The thumb of a robot hand swings about a vertical axis under the palm. This part reaches out from that axis and carries the servo for the thumb's next joint. Datum: the swing axis at table height, x outward along the part, z up.

- At the axis, a pivot with a 22 mm flange stands on this part at z = 26.5, and its 7.9 mm spigot passes down through it. Two M2 screws come down at x = ±7.
- The stand's top lies at z = 19 and must be cleared.
- The wrist's wall rises from the stand to z = 38.5 beside this part. Over the thumb's 90° of swing, the wall's nearest corner moves round the axis at 11.7 mm, from (x, y) = (7.0, -9.3) to (-9.3, -7.0), and must be cleared.
- The servo's axis runs along x at y = -10, z = 53. The servo leans 40° toward -y. Its lug supports stand on the plane x = 31, at (y, z) = (-15.5, 59.5) and (2.5, 38.1), with flush fixings from behind.
- A bearing journal stands behind that seat on the servo's axis, held by an M2 screw.
- The next link's fork runs on that journal, and turns from the servo's lean up to 50° further toward -y. The front of its rear leg is at x = 28.2, and the inside of its web is 13.6 mm from the servo's axis; the bend between them has a 2 mm inside radius.
- Load: 0.15 N m of tilt from the loaded thumb, and 0.24 N m of twist at stall.
- One a year; indoors.

One folded strip can do it: flat under the palm, then a single bend up into the servo's seat. I choose 2 mm stainless 304, laser-cut and bent at a 2 mm inside radius. The whole thumb hangs on this narrow piece, and steel is three times as stiff as aluminium in the same thickness.

The strip is 16 mm wide and lies between z = 24.5 and 26.5, so it passes 5.5 mm above the stand. At the end of the swing its edge passes the wrist's corner by 1.3 mm. Its weakest section is at the 8 mm pivot hole, where 0.15 N m on the remaining 8 × 2 mm gives 28 MPa. The stall twist adds about 12 MPa in the full strip.

The hole has a small countersink on top for the pivot. The M2 threads are cut in the strip, so the screws clamp it without nuts.

The upright leans over with the servo and ends in rounded corners, 12 mm from the servo's axis, so the inside of the fork's bend passes its back edge by 0.7 mm. Countersunk holes behind the lug supports keep its back flush.

CAD program (CadQuery, mm):

```python
"""Thumb arm."""

import math
import cadquery as cq

M2 = 2
RIVET_D, RIVET_HEAD = 2.3, 3.5  # a spigot, peened flush into its countersink, which also takes a JCIS 10-70 No. 0 countersunk M2, type 3
SERVO_X = -8.5
SERVO_W = 12
SPLINE_H = 24
LUG_H = 11.5
LUG_T = 2
LUG_HOLES = (8.5, -19.5)
LUG_X = SERVO_X + LUG_H
SEAT_GAP = 0.5
LEG_GAP = 0.8
HORN_D = 20
HORN_T = 1.5
HORN_PCD = 14
SHEET = 2
SEAT_X = SERVO_X - SEAT_GAP
HORN_X = SERVO_X + SPLINE_H
HORN_FACE = HORN_X + HORN_T
SEAT_ENDS = (-22.5, 12)
TAB_Y = SERVO_W / 2 + LEG_GAP
SEAT_HALF = TAB_Y - SHEET
PAD_T = 1
BASE_T = 18
BASE_TOP = PAD_T + BASE_T
WRIST_H = 19.5
WRIST_TOP = BASE_TOP + WRIST_H
THUMB_SEAT, THUMB_SEAT_LEAN, ARM_W = (40, -10, 53), 40, 16  # the spread axis, from the opposition axis
OPPOSITION_Z = WRIST_TOP + SHEET + LUG_X + LUG_T
THUMB_PIVOT_D = 8
THUMB_FLANGE = (22, 2)
FLANGE_Z = OPPOSITION_Z - HORN_FACE - THUMB_FLANGE[1]
ARM_Z = FLANGE_Z - SHEET
LEAD_IN = 0.4

LUG_POINTS = [(0, z) for z in LUG_HOLES]
HORN_HOLES = [(HORN_PCD / 2, 0), (-HORN_PCD / 2, 0)]

# Reaches out under the palm from the pivot's flange, and seats the thumb's spread servo
t, half, (reach, side, height) = SHEET, ARM_W / 2, THUMB_SEAT
top, seat_x, lean = ARM_Z + t, reach + SEAT_X, math.radians(THUMB_SEAT_LEAN)
fold_x, fold_z = seat_x - 2 * t, top + t


def seat(y, z):
    return side + y * math.cos(lean) - z * math.sin(lean), height + y * math.sin(lean) + z * math.cos(lean)


arm = (
    cq.Workplane("XY", origin=(-HORN_D / 2, 0, ARM_Z))
    .box(fold_x + HORN_D / 2, ARM_W, t, centered=(False, True, False))
    .edges("|Z and <X")
    .fillet(7.5)
    .faces(">Z")
    .workplane(origin=(0, 0, top))
    .cskHole(THUMB_PIVOT_D, THUMB_PIVOT_D + 2 * LEAD_IN, 90)
    .pushPoints(HORN_HOLES)
    .hole(M2)
)

# The quarter ring of the bend
c = math.sqrt(0.5)
bend = (
    cq.Workplane("XZ", origin=(fold_x, half, fold_z))
    .moveTo(0, -2 * t)
    .threePointArc((2 * t * c, -2 * t * c), (2 * t, 0))
    .lineTo(t, 0)
    .threePointArc((t * c, -t * c), (0, -t))
    .close()
    .extrude(ARM_W)
)

# The servo's seat, with the rivet heads in its far face
seat_plate = (
    cq.Workplane("YZ", origin=(seat_x - t, 0, 0))
    .polyline([
        (-half, fold_z),
        (half, fold_z),
        (half, fold_z + 10),
        seat(SEAT_HALF, SEAT_ENDS[1]),
        seat(-SEAT_HALF, SEAT_ENDS[1]),
        (-half, fold_z + 12),
    ])
    .close()
    .extrude(t)
    .edges("|X")
    .filter(lambda e: e.Center().z > fold_z + 20)
    .fillet(4)
    .edges("|X")
    .filter(lambda e: fold_z + 5 < e.Center().z < fold_z + 20)
    .fillet(5)
    .copyWorkplane(cq.Workplane("ZY", origin=(seat_x - t, 0, 0)))
    .pushPoints([seat(0, 0)[::-1]])
    .hole(M2)
    .pushPoints([seat(*p)[::-1] for p in LUG_POINTS])
    .cskHole(RIVET_D, RIVET_HEAD, 90)
)

result = arm.union(bend).union(seat_plate)
```
